The top wheel of a sanding belt sits on an eccentric. This part links the pivot shaft to the wheel's axle.

- The axle is parallel to the shaft, 12.5 mm from it.
- The shaft's end is 10.01 mm across and 9.7 mm long. A 3 mm cross pin, 20 mm long, fixes its angle and carries the torque.
- The axle screws in from the other face with an M8 thread. Its collar, 19 mm across, must bear on that face.
- Torque from the spring: 0.73 Nm. Belt pull: 80 N, acting 15.8 mm beyond the collar's face.
- The part turns inside a hole of 23.8 mm radius about the shaft's axis.
- There are 12 mm along the axis between the carrier and the wheel's rim.
- Production: 20,000 a year.

The part is a flat link with two parallel holes, the same thickness all over. That is what a powder press makes best, so it is sintered steel, pressed over two core rods. Only the cross hole, the ream and the thread are cut afterwards. It is then blackened.

The link is 20 mm wide with round ends, which backs the 19 mm collar all round except at the bore. There the collar overhangs the edge by 9.5 + 5 - 12.5 = 2 mm, which costs it about 4% of its seat. Its far end sweeps 12.5 + 10 = 22.5 mm, 1.3 mm inside the hole. At 10 mm thick and 0.2 mm off the carrier, it leaves 1.8 mm to the wheel and holds the shaft's 9.7 mm end.

The 10 mm bore takes the shaft with a light press. The cross pin does the work: 0.73 Nm at 5 mm radius is 146 N, shared by two shear planes. The metal between bore and thread is 3.5 mm thick. The belt's moment, 80 x 15.8 = 1,264 Nmm, goes into the face through the collar.

The part in CadQuery (millimetres):

```python
"""Crank."""

import cadquery as cq

THROW = 12.5
AXLE_THREAD = 8
CRANK_T = 10
CRANK_W = 20
CRANK_BORE = 10
CROSS_PIN_D = 3

blank = (
    cq.Workplane("XY")
    .center(THROW / 2, 0)
    .slot2D(THROW + CRANK_W, CRANK_W)
    .extrude(-CRANK_T)
)

piece = (
    blank.faces(">Z")
    .workplane(origin=(0, 0, 0))
    .hole(CRANK_BORE)
    .moveTo(THROW, 0)
    .hole(AXLE_THREAD)
)

cross_pin = (
    cq.Workplane("XZ", origin=(0, 0, -CRANK_T / 2))
    .circle(CROSS_PIN_D / 2)
    .extrude(CRANK_W, both=True)
)

result = piece.cut(cross_pin)
```
